- Job: join two insulated, stranded aluminium cores electrically, by piercing insulation up to 2 mm thick. Four parts press from above and four from below.
- Datum: midpoint between the cores on the closing plane. Cores at x = ±17, 9.6 to 12.8 mm over the insulation; z points into the jaw.
- The plastic jaw backs the part. Its roof is at z = 21 near the centre and about 16 at x = 20, and must keep a few millimetres of cover.
- Bolt holes, 8.4 mm wide, are centred 7 mm to one side. Half of the parts also have a 5 mm spring well centred 5.25 mm to the other. Insulating walls stand between.
- From x = ±14 outward, notches 6 mm wide cut the roof down to z = 14. They are centred 5.25 mm to the side away from the bolt hole.
- A rubber tongue fills the space between the cores up to z = 6.5.
- Load: up to 3 kN at one core, about half of it carried in bending.
- Current: 25 A steady, 560 A for one second.
- Damp outdoor air; 2.4 million a year, set by hand.

At 2.4 million a year, a flat part stamped from strip is the obvious form. Brass C260, hard-rolled, is 2.28 mm thick and tinned after cutting, so that brass and aluminium do not corrode each other.

Each end has three chisel teeth at 2.6 mm pitch. The outer two reach 0.55 mm further, round the conductor, and their outer flanks slope at 30° against splaying. The middle tooth is about 2.8 mm deep, enough for 2 mm of insulation and a bite. Gullets have a 0.5 mm root radius.

The bridge is 11.5 mm deep at the centre. The back steps down outward to stay under the roof and below the floors of the notches beside it, which leaves 7.2 mm at the narrowest section, or 16.5 mm². That carries 25 A at 1.5 A/mm². In bending, 1.5 kN × 4.8 mm over 20 mm³ gives about 360 MPa, against a yield near 430, so soft brass would not do. Both ends are alike, so it fits either way round.

The model, in FreeCAD:

```python
"""Contact blade. Lies flat, as it is stamped."""

import FreeCAD as App
import Part
from FreeCAD import Vector
from math import radians, sin, tan

MAIN_X = 17
NOTCH_X = 14
BLADE_T = 2.28
BLADE_L, BLADE_EDGE, BLADE_SHOULDER, BLADE_BACK = 45, 6.5, 12.5, 18
BACK_W, BLADE_CORNER, BRIDGE_R = 16, 3, 2
TOOTH_PITCH, TOOTH_TIPS, TOOTH_LAND = 2.6, (0.15, 0.7, 0.15), 0.4  # chisel edges; the outer ones reach further, round the conductor
GULLET_APEX, GULLET_R, BUTTRESS = 5.3, 0.5, 30  # round roots; an outer tooth's back slopes, against splaying


def blade_back(play=0):
    """Corners of the blade's back, from the +x end to the -x end."""
    end = BLADE_L / 2 + play
    half = [(end, BLADE_SHOULDER - BLADE_CORNER), (end - BLADE_CORNER, BLADE_SHOULDER), (NOTCH_X, BLADE_SHOULDER), (BACK_W / 2, BLADE_BACK)]
    return half + [(-x, z) for x, z in half[::-1]]


def blade_corners():
    """The outline as (x, z, radius): a comb over each channel, the bridge between them, and the back."""
    comb, lean = [], tan(radians(BUTTRESS))
    for i, tip in enumerate(TOOTH_TIPS, -1):
        x = MAIN_X + i * TOOTH_PITCH
        comb += [(x - TOOTH_LAND / 2, tip, 0), (x + TOOTH_LAND / 2, tip, 0), (x + TOOTH_PITCH / 2, GULLET_APEX, GULLET_R)]
    (first, tip, _), (last, _, _) = comb[0], comb[-2]
    half = [(first - (BLADE_EDGE - tip) * lean, BLADE_EDGE, BRIDGE_R), *comb[:-1], (BLADE_L / 2, tip + (BLADE_L / 2 - last) / lean, 0)]
    return [(-x, z, radius) for x, z, radius in half[::-1]] + half + [(x, z, 0) for x, z in blade_back()]


def blade_outline():
    corners = blade_corners()
    points = [Vector(x, z, -BLADE_T / 2) for x, z, _ in corners]
    edges, last = [], points[-1]
    for i, (_, _, radius) in enumerate(corners):
        point = points[i]
        if radius:
            back = (points[i - 1] - point).normalize()
            ahead = (points[i + 1] - point).normalize()
            half_angle = back.getAngle(ahead) / 2
            start = point + back * (radius / tan(half_angle))
            middle = point + (back + ahead).normalize() * (radius / sin(half_angle) - radius)
            end = point + ahead * (radius / tan(half_angle))
            edges += [Part.LineSegment(last, start).toShape(), Part.Arc(start, middle, end).toShape()]
            last = end
        else:
            edges.append(Part.LineSegment(last, point).toShape())
            last = point
    return Part.Face(Part.Wire(edges))


blade = blade_outline().extrude(Vector(0, 0, BLADE_T))

result = blade
Part.show(result)
```
